The bell lid of our benchtop vacuum sealer turns on two hinges, and each needs a pin: 240 a year. Measure from the middle of the hinge. A fork on the deck has two ears, 13.2 to 23.2 mm out on either side, bored 10 mm. Between them sits the lid's lug with two dry-running bronze bushes, also 10 mm in bore, which reach from 3 to 13 mm on either side.

The lid swings 38°, about a hundred times an hour. With 8 bar in its cylinders and the lid against its buffers, one hinge carries 750 N at most. The vacuum's load goes into the deck, not through the hinge.

The pin enters from the outer end, over a screw head whose top lies 8 mm below the axis. It must come out again for service. Electrolyte gets spilt and wiped up nearby.

A plain headed pin does this job, held by an E-clip at its inner end so that it can be drawn for service. It is turned from 303 stainless, which cuts freely and stands the daily wiping.

The journal is 9.96 mm, a running fit in the 10 mm bores. Each side takes half the load, on a lever of 10.2 mm from the bush's middle to the ear's: 375 × 10.2 / 97 = 39 MPa in bending, which is low for this steel.

The head is 14 mm across and 3 thick. At 7 mm radius it passes the screw head with 1 mm to spare. From under the head to the clip's groove is 46.6 mm, the fork's 46.4 plus 0.2 of end play, so the clip never squeezes the ears. The groove is 8 mm in diameter and 1.1 wide, with 2.9 mm of pin beyond it. Both ends are chamfered 0.5 mm.

The model, in FreeCAD:

```python
"""Hinge pin. z = 0 lies under its head, 23.2 mm out from the hinge's middle; the journal runs inward, toward -z."""

import FreeCAD as App
import Part
from FreeCAD import Vector

LUG_W = 20
HINGE_BUSH = (10, 16, 10, 22, 3)
END_PLAY, JOURNAL = 0.2, 9.96
PIN_HEAD, PIN_TIP, CLIP_GROOVE = (14, 3), 4, (8, 1.1)  # groove for DIN 6799 8
EAR_T = 10
EAR_IN = LUG_W / 2 + HINGE_BUSH[4] + END_PLAY
EAR_OUT = EAR_IN + EAR_T
CHAMFER = 0.5


def turned(*points):
    """The outline (diameter, z), revolved about z."""
    outline = [Vector(d / 2, 0, z) for d, z in points]
    face = Part.Face(Part.makePolygon(outline + outline[:1]))
    return face.revolve(Vector(0, 0, 0), Vector(0, 0, 1), 360)


CLIP_AT = 2 * EAR_OUT + END_PLAY  # from under the hinge pin's head

(head, head_t), (groove, width), end = PIN_HEAD, CLIP_GROOVE, -CLIP_AT - PIN_TIP
pin = turned(
    (0, head_t),
    (head - 2 * CHAMFER, head_t),
    (head, head_t - CHAMFER),
    (head, 0),
    (JOURNAL, 0),
    (JOURNAL, -CLIP_AT),
    (groove, -CLIP_AT),
    (groove, -CLIP_AT - width),
    (JOURNAL, -CLIP_AT - width),
    (JOURNAL, end + CHAMFER),
    (JOURNAL - 2 * CHAMFER, end),
    (0, end),
)

result = pin
Part.show(result)
```
